Each robot arm hangs from the torso by one bracket, which joins the shoulder's two servo axes. I'd like you to design it; we need 600 a year.

The origin is the middle of the pitch servo's output disc, x pointing outward. The disc is 20 across, with a 9.4 mm boss and M2 threads on a 16 mm circle. The second servo rolls the arm about an axis along y, at x 28.5 and 10 mm below the origin. It has the same discs at both ends, 48 mm over their faces. One disc drives; the other turns freely and passes no torque. Their bosses stand 1.8 mm proud, and the servo can't be taken apart to fit it.

Either servo can stall at 2.45 N m. The arm's cable, a flat lead 5.4 x 1.8 mm, has to be tied to this bracket on its way past.

Only one disc of the roll servo drives, so its whole 2.45 N m enters through one cheek and twists the base on its way to the pitch disc. The base is 27 mm high. In 2 mm sheet that gives 2,450 / (27 x 2² / 3) = 68 MPa of shear. In 1.5 mm it would be 121 MPa, above the 110 or so at which aluminium 5052-H32 yields in shear. So I fold a U from 2 mm sheet, laser-cut.

The cheeks are 48 mm apart inside and reach out and down to the roll axis. They end there in open notches, because closed holes could not pass over the proud bosses. Three M2 screws hold each cheek. The base has a closed seat with a 9.7 mm pilot hole and four screws, which take 77 N each when the pitch servo stalls.

An upright slot, 11.5 x 3 mm, in each cheek takes a cable tie. With one in both, the same bracket serves either arm when turned half round.

CAD program (CadQuery, mm):

```python
"""Shoulder fork. About the middle of the pitch horn's face."""

import math
import cadquery as cq

FORK_T = 2  # the sheet, which carries a stalled servo's torque across the base; bent at one thickness
M2_CLOSE = 2.2
SERVO_H = 40
FACE = SERVO_H / 2
DISC_TOP = 4
DISC_CIRCLE = 8
FORK = FACE + DISC_TOP  # middle of a fork to its cheek
CHEEK_W, SEAT_D = 21, 9.7
SHOULDER_OUT = 28.5
SHOULDER_DROP = 10
SHOULDER_BASE = (-15.5, 11.5)
SHOULDER_SLOT, SHOULDER_SLOT_AT = (11.5, 3), (9, -7.3)

FORK_FLAT, FORK_SETBACK = FORK - FORK_T, 2 * FORK_T

low, high = SHOULDER_BASE
top, bottom = CHEEK_W / 2 - SHOULDER_DROP, -CHEEK_W / 2 - SHOULDER_DROP

# The base and its two bends
outer, inner = 2 * FORK_T * math.sqrt(0.5), FORK_T * math.sqrt(0.5)
base = (
    cq.Workplane("XY", origin=(0, 0, low))
    .moveTo(0, -FORK_FLAT)
    .lineTo(0, FORK_FLAT)
    .threePointArc((FORK_SETBACK - outer, FORK_FLAT + outer), (FORK_SETBACK, FORK + FORK_T))
    .lineTo(FORK_SETBACK, FORK)
    .threePointArc((FORK_SETBACK - inner, FORK_FLAT + inner), (FORK_T, FORK_FLAT))
    .lineTo(FORK_T, -FORK_FLAT)
    .threePointArc((FORK_SETBACK - inner, -FORK_FLAT - inner), (FORK_SETBACK, -FORK))
    .lineTo(FORK_SETBACK, -FORK - FORK_T)
    .threePointArc((FORK_SETBACK - outer, -FORK_FLAT - outer), (0, -FORK_FLAT))
    .close()
    .extrude(high - low)
)

# A pilot hole for a disc's boss, and four screw holes
base = base.cut(cq.Workplane("YZ").circle(SEAT_D / 2).extrude(FORK_T))
base = base.cut(
    cq.Workplane("YZ").polarArray(DISC_CIRCLE, 0, 360, 4).circle(M2_CLOSE / 2).extrude(FORK_T)
)

# A cheek; its end has two lobes, an open notch for the disc's boss, three screw holes
lobe = (CHEEK_W - SEAT_D) / 4
cheek = (
    cq.Workplane("XZ", origin=(0, -FORK, 0))
    .moveTo(FORK_SETBACK, high)
    .lineTo(5, high)
    .lineTo(6.5, 9)
    .lineTo(SHOULDER_OUT, top)
    .threePointArc((SHOULDER_OUT + lobe, top - lobe), (SHOULDER_OUT, top - 2 * lobe))
    .threePointArc((SHOULDER_OUT - SEAT_D / 2, -SHOULDER_DROP), (SHOULDER_OUT, bottom + 2 * lobe))
    .threePointArc((SHOULDER_OUT + lobe, bottom + lobe), (SHOULDER_OUT, bottom))
    .lineTo(10, bottom)
    .lineTo(FORK_SETBACK, low)
    .close()
    .extrude(FORK_T)
)
for u, v, radius in ((5, high, 1), (6.5, 9, 1), (10, bottom, 2)):
    corner = cq.selectors.NearestToPointSelector((u, -FORK - FORK_T / 2, v))
    cheek = cheek.edges("|Y").edges(corner).fillet(radius)

cheek = cheek.cut(
    cq.Workplane("XZ", origin=(SHOULDER_OUT, -FORK, -SHOULDER_DROP))
    .polarArray(DISC_CIRCLE, 90, 180, 3)
    .circle(M2_CLOSE / 2)
    .extrude(FORK_T)
)
cheek = cheek.cut(
    cq.Workplane("XZ", origin=(0, -FORK, 0))
    .pushPoints([SHOULDER_SLOT_AT])
    .slot2D(*SHOULDER_SLOT, 90)
    .extrude(FORK_T)
)

result = base.union(cheek).union(cheek.mirror("XZ"))
```
